This block insulates two screw terminals, 7.5 mm apart, for 4 mm² wires on a transformer, touch-proof to IP20; 24,000 are needed a year. Measured from the screw axes and the top of the rail that carries it, the rail's face is 14.7 mm behind, and two of its pockets, one straight behind each screw, 6.4 x 4 mm, 10 mm deep and open below, begin at 15.8 mm; flat bars 3.6 x 1.2 mm, 4.3 mm wide at the back, lie 1.2 mm up, from 4.6 mm before the axes to 12.5 mm behind, latch by teeth 4.3 mm wide that end 3.9 mm behind the axes, and are soldered from above to leads rising at 10.5 mm. Round each bar a cage, 5.6 x 5 mm, with an apron 2.2 mm wide that hangs up to 4.5 mm before the axis, slides 3.6 mm under a screw whose 4.8 mm head tops out 10.6 mm up and takes a 3.5 mm blade; markers of 7.3 x 4.2 mm go on top, a rib lies 19.7 mm below, wires pull forward with 60 N or lift the front with 30 N, and the screwdriver pushes with 50 N.

Injection-moulded, flame-retardant polyamide insulates and is tough enough for latches. Each cage has a pocket of 5.7 x 5.2 mm, open below, which stops it turning. Its roof is 0.2 mm above the screw's head, and the driver hole narrows to 3.9 mm, so the screw can't fall out.

A funnel leads the wire into a throat of 3 x 3.4 mm, whose roof is 0.2 mm below the bar, so no strand meets the bar's end. The bars slide in from the back. Open wells above their ends admit the soldering iron but no finger.

Two split posts enter the rail's pockets. Each has a 1.6 mm spring with a 0.7 mm barb that catches under the cross wall. Bending it in by 0.55 mm over 10.4 mm strains it about 1.2%. Small ribs behind the posts crush and take up play. A keel under the screws stands on the rib and carries the 50 N, which would otherwise lever at the posts. The 30 N upward does lever at them: 30 N x 26 mm on two roots of 5.1 x 3.7 mm gives about 33 MPa, well under the 80 MPa or so of dry polyamide but close to the 40 MPa or so that it keeps when moist.

The model, in build123d:

```python
"""Terminal housing: y runs back from the screws' axes, z up from the front lower edge, 18 mm below the rail's top."""

from math import radians, tan
from build123d import *

DRAFT = 0.5
SLOPE = tan(radians(DRAFT))
DOWN = (Align.CENTER, Align.CENTER, Align.MAX)
DECK_Z = 8
CORE_W = 150
STACK = 66
LEG = CORE_W / 6
TONGUE = CORE_W / 3
WINDOW_Z = DECK_Z + LEG
BORE_W, BORE_L, TUBE_WALL = TONGUE + 0.3, STACK + 0.9, 2
TUBE = (BORE_W / 2 + TUBE_WALL, BORE_L / 2 + TUBE_WALL, TUBE_WALL)
BOBBIN_H = 74
PITCH = 7.5
POCKET_L = 4
RAIL_Z = 94.7
RAIL_H = 10
RAIL_WALL = 1.1
RAIL_Y = TUBE[1] + POCKET_L + RAIL_WALL
RIB_T, RIB_H, RIB_END, RIB_Y = 1.2, 3.5, 0.35, 60
LINER_T = 0.25
BOBBIN_Z = WINDOW_Z + LINER_T
BAR_T = 1.2
BAR_W = 3.6
BAR_Z = 19.2
BAR_TIP = -4.6
TOOTH_Y = 3.9
TAIL_Y = 5
TAIL_W = 4.3
CAGE_L = 5
SCREW_L = 6.4
HEAD_H = 1.8
BLOCK_W, BLOCK_H, FRONT, BACK, HEEL_Y, HEEL_Z = 14.9, 34.5, -8.3, 17.4, 14.3, 4.5
SEAT_Z, LEDGE_Y, LEDGE_T, LEDGE_H = 18, 19.5, 1.6, 4.6
NOSE, NOSE_Z, NOSE_H = 0.7, 31.3, 1.6
WELL_Y, WELL_L, CELL_W = 5.9, 10.2, 5.7
DRIVER_D, COLLAR_D, WAIST_L, WAIST_H = 4, 5.6, 2.8, 5
MOUTH_W, MOUTH_H, MOUTH_R, FUNNEL_L = 5, 9.4, 0.2, 3.2
THROAT_W, THROAT_H, THROAT_R, CORBEL = 3, 3.4, 0.6, 0.3  # the throat's roof hides the bar's tip
CORING_Y, CORING_L, CORING_H, PLAY = -6.5, 1.6, 11.5, 0.2
POST_W, POST_Y, SPRING_T, SLIT_W, BARB, BARB_L = 6.1, HEEL_Y + 2 * PLAY + RAIL_WALL, 1.6, 1, 0.7, 2.5
POST_L = LEDGE_Y - POST_Y
BAR_TOP = BAR_Z + BAR_T
ROOF_Z = BAR_TOP + SCREW_L + HEAD_H + PLAY
BARB_Z = SEAT_Z - RAIL_H - 2 * PLAY
LEAN = (SEAT_Z - BARB_Z) * SLOPE
KEEL_L = 8  # the middle wall runs down to a rib of the flange, under the screws
MARKER_L = 4.2
MARKER_Y = -4.9
GROOVE_H = 0.7
HOLLOW_W, HOLLOW_L, HOLLOW_H = 5.4, 2.4, 10.5  # coring under the markers
BLOCK_Y, BLOCK_Z = RAIL_WALL - RAIL_Y - POST_Y, BOBBIN_Z + RAIL_Z - SEAT_Z


def drafted(x, y, radius):
    """Rounded rectangle whose sides fall away to front and back by the draft."""
    end = x - y * SLOPE
    with BuildSketch() as outline:
        Polygon((x, 0), (end, y), (-end, y), (-x, 0), (-end, -y), (end, -y), align=None)
        fillet([v for v in outline.vertices() if abs(v.Y) > 1], radius)
    return outline.sketch


def poles(y):
    return Locations((-PITCH / 2, y), (PITCH / 2, y))


def housing_pockets():
    """Open below: the cages' pockets, the leads' chambers and the coring under the funnels."""
    with BuildPart() as pockets:
        with BuildSketch(Plane.XY.offset(ROOF_Z)), poles(0):
            Rectangle(CELL_W, CAGE_L + PLAY)
        extrude(amount=-ROOF_Z, taper=-DRAFT)
        with BuildSketch(Plane.XY.offset(SEAT_Z)), poles(WELL_Y):
            Rectangle(CELL_W, HEEL_Y - WELL_Y, align=(Align.CENTER, Align.MIN))
        extrude(amount=-SEAT_Z, taper=-DRAFT)
        with BuildSketch(Plane.XY.offset(CORING_H)), poles(CORING_Y):
            Rectangle(CELL_W, CORING_L)
        extrude(amount=-CORING_H, taper=-DRAFT)
        # room for the bars' teeth
        with BuildSketch(Plane.XY.offset(BAR_TOP + PLAY / 2)), poles(0):
            Rectangle(TAIL_W + PLAY, TOOTH_Y + PLAY / 2, align=(Align.CENTER, Align.MIN))
        extrude(amount=-BAR_TOP, taper=-DRAFT)
        # grooves for the aprons, corbelled at the top to seat the bars' tips
        for z, grow in ((0, BAR_Z * SLOPE), (BAR_Z - 2 * CORBEL, 0), (BAR_Z, -CORBEL)):
            with BuildSketch(Plane.XY.offset(z)), poles(0):
                Rectangle(THROAT_W + 2 * grow, PLAY / 2 - BAR_TIP + max(grow, 0), align=(Align.CENTER, Align.MAX))
        for side in (0, 1):
            loft(pockets.pending_faces[side::2], ruled=True)
    return pockets.part


def housing_funnels():
    """Open to the front: the wire entries."""
    middle = (PITCH / 2, BAR_Z - PLAY - THROAT_H / 2)
    with BuildPart() as funnels:
        with BuildSketch(Plane.XZ.offset(-FRONT)), Locations(middle):
            RectangleRounded(MOUTH_W, MOUTH_H, MOUTH_R)
        with BuildSketch(Plane.XZ.offset(-FRONT - FUNNEL_L)) as throat, Locations(middle):
            RectangleRounded(THROAT_W, THROAT_H, THROAT_R)
        loft(ruled=True)
        extrude(throat.sketch, amount=FRONT + FUNNEL_L - BAR_TIP)
        mirror(about=Plane.YZ)
    return funnels.part


def housing_slots():
    """Open to the back: the ways along which the bars are pushed in."""
    with BuildPart() as slots:
        for width, y in ((BAR_W, BAR_TIP), (TAIL_W, TAIL_Y)):
            with BuildSketch(Plane.YZ.offset(PITCH / 2)), Locations((y - PLAY / 2, BAR_Z)):
                length, height = LEDGE_Y - y + PLAY / 2, BAR_T + PLAY / 4
                Polygon((0, 0), (length, 0), (length, height + length * SLOPE), (0, height), align=None)
            extrude(amount=width / 2 + PLAY / 4, both=True)
        mirror(about=Plane.YZ)
    return slots.part


middle, tip_z = (PITCH / 2, POST_Y + POST_L / 2), BARB_Z - BARB_L
with BuildPart() as posts:
    with BuildSketch(Plane.XY.offset(SEAT_Z)), Locations(middle):
        Rectangle(POST_W, POST_L)
        with Locations((0, POST_L / 2)), GridLocations(POST_W - SPRING_T, 0, 2, 1):
            RegularPolygon(POCKET_L - POST_L, 4)
    extrude(amount=BARB_Z - SEAT_Z, taper=DRAFT)
    for z, less, barb in ((BARB_Z, LEAN, BARB), (tip_z, BARB, 0)):
        with BuildSketch(Plane.XY.offset(z)), Locations(middle), Locations((barb / 2, 0)):
            Rectangle(POST_W - 2 * less + barb, POST_L - 2 * less)
    loft(ruled=True)
    with BuildSketch(Plane.XY.offset(SEAT_Z)), Locations(middle), Locations(((POST_W - SLIT_W) / 2 - SPRING_T, 0)):
        Rectangle(SLIT_W, POCKET_L)
    extrude(amount=tip_z - SEAT_Z, taper=-DRAFT, mode=Mode.SUBTRACT)
    mirror(about=Plane.YZ)
with BuildPart() as housing:
    with BuildSketch(Plane.YZ):
        Polygon((FRONT, 0), (HEEL_Y - SEAT_Z * SLOPE, HEEL_Z), (HEEL_Y, SEAT_Z), (LEDGE_Y, SEAT_Z),
                (LEDGE_Y, SEAT_Z + LEDGE_T), (BACK, SEAT_Z + LEDGE_H), (BACK - SEAT_Z * SLOPE, BLOCK_H),
                (FRONT + NOSE / 2, BLOCK_H), (FRONT - NOSE, NOSE_Z + NOSE_H), (FRONT - NOSE, NOSE_Z),
                (FRONT, NOSE_Z - NOSE / 2), align=None)
    extrude(amount=BLOCK_W, both=True)
    with BuildSketch():
        add(drafted(BLOCK_W / 2, BLOCK_H, NOSE))
    extrude(amount=BLOCK_H, mode=Mode.INTERSECT)
    add([housing_pockets(), housing_funnels(), housing_slots()], mode=Mode.SUBTRACT)
    # solder wells, stepped over the posts' roots; driver holes and the coring between their collars
    for z, length in ((SEAT_Z, HEEL_Y - WELL_Y), (SEAT_Z + LEDGE_H, WELL_L)):
        grow = (z - SEAT_Z) * SLOPE
        with BuildSketch(Plane.XY.offset(z)), poles(WELL_Y + length / 2):
            Rectangle(CELL_W - PLAY + 2 * grow, length)
        extrude(amount=BLOCK_H - z, taper=-DRAFT, mode=Mode.SUBTRACT)
    with BuildSketch(Plane.XY.offset(BLOCK_H)), poles(0):
        Circle(DRIVER_D / 2)
    extrude(amount=BAR_TOP - BLOCK_H, taper=DRAFT, mode=Mode.SUBTRACT)
    with BuildSketch(Plane.XY.offset(BLOCK_H)):
        Rectangle(3 * PITCH, WAIST_L)
        with GridLocations(PITCH, 0, 4, 1):
            Circle(COLLAR_D / 2, mode=Mode.SUBTRACT)
    extrude(amount=-WAIST_H, taper=DRAFT, mode=Mode.SUBTRACT)
    # groove for the markers, cored beneath
    with Locations((0, MARKER_Y, BLOCK_H)):
        Box(BLOCK_W, MARKER_L + PLAY, GROOVE_H, align=DOWN, mode=Mode.SUBTRACT)
    with BuildSketch(Plane.XY.offset(BLOCK_H - GROOVE_H)), poles(MARKER_Y):
        Rectangle(HOLLOW_W, HOLLOW_L)
    extrude(amount=-HOLLOW_H, taper=DRAFT, mode=Mode.SUBTRACT)
    add(posts.part)
    # keel, cut to the slope of the rib that it stands on
    with BuildSketch(Plane.XY.offset(HEEL_Z)):
        Rectangle(RIB_T, KEEL_L)
    extrude(amount=-2 * HEEL_Z, taper=DRAFT)
    split(bisect_by=Plane((0, -RIB_Y - BLOCK_Y, BOBBIN_Z + BOBBIN_H + RIB_END - BLOCK_Z), z_dir=(0, RIB_END - RIB_H, RIB_Y - TUBE[1])))

result = housing.part
```
